A gripper's aluminium finger hangs on a single 10 mm shaft, and this part passes the load between them. Datum: the finger's gripping face.
- Shaft end: 1:5 taper on diameter, 9.97 mm at the datum and 7.5 mm long, pulled in with 10 kN by a nut behind the finger.
- The finger will be machined to suit this part. Its nut-side seat, where a washer bears, is 8 mm from the datum; this part must not touch the washer.
- Nothing may stand out of the gripping face. Up to 24 mm diameter is free round the shaft.
- Bending: 22 N m, repeated. The joint to the finger must not open, and the aluminium (yield about 275 MPa) must not creep or dent.
- It has to come apart for seal changes.
- 400 a year.

If the taper ran straight in the aluminium, its 10 kN would act on only 22 mm² of projected area, up to 460 MPa with no help from friction. The sleeve takes that pressure in hard steel and spreads it through a flange.

The flange is 20 mm across and 2 mm thick, on a 13.97 mm barrel. Outside its corner radius it presses on the finger with 10,000/147 mm² = 68 MPa and stays shut to 10 kN x (20² + 14.6²)/(8 x 20) = 38 N m, well above 22.

The barrel ends at 7.5 mm, half a millimetre short of the washer, so the nut's whole pull goes through the finger and the taper. Its wall is thinnest just under the flange, at 2.2 mm.

I turn it from 420 stainless, harden it to 45 HRC, then grind taper, barrel and flange in one holding, since any error between them would tilt the finger. A 0.3 mm radius fills the corner under the flange.

The part in CadQuery (millimetres):

```python
"""Taper sleeve. The flange's outer face is z = 0, flush with the finger's gripping face; the taper narrows downward."""

import cadquery as cq

EDGE = 0.3  # edge break
ROOT = 0.3  # radius in a ground corner
PLAY = 0.03  # running and locating fits, taken off the shaft
TAPER, TAPER_L = 1 / 5, 7.5  # DIN 254, on the diameter
BARREL_D, RIM_D, RIM_T = 14, 20, 2  # the taper sleeve and its flange
ROD_D = 10  # the shaft's nominal diameter
TAPER_END_D = ROD_D - PLAY - TAPER * TAPER_L

sleeve = (
    cq.Workplane("XZ")
    .polyline(
        [
            (TAPER_END_D / 2, -TAPER_L),
            ((BARREL_D - PLAY) / 2, -TAPER_L),
            ((BARREL_D - PLAY) / 2, -RIM_T),
            (RIM_D / 2, -RIM_T),
            (RIM_D / 2, 0),
            ((ROD_D - PLAY) / 2, 0),
        ]
    )
    .close()
    .revolve(360, (0, 0, 0), (0, 1, 0))
)
sleeve = sleeve.faces(">Z").edges().chamfer(EDGE)
sleeve = sleeve.faces("<Z").edges(cq.selectors.RadiusNthSelector(-1)).chamfer(EDGE)
# the corner between the barrel and the flange's underside
sleeve = sleeve.faces("|Z").faces(">Z[1]").edges(cq.selectors.RadiusNthSelector(0)).fillet(ROOT)

result = sleeve
```
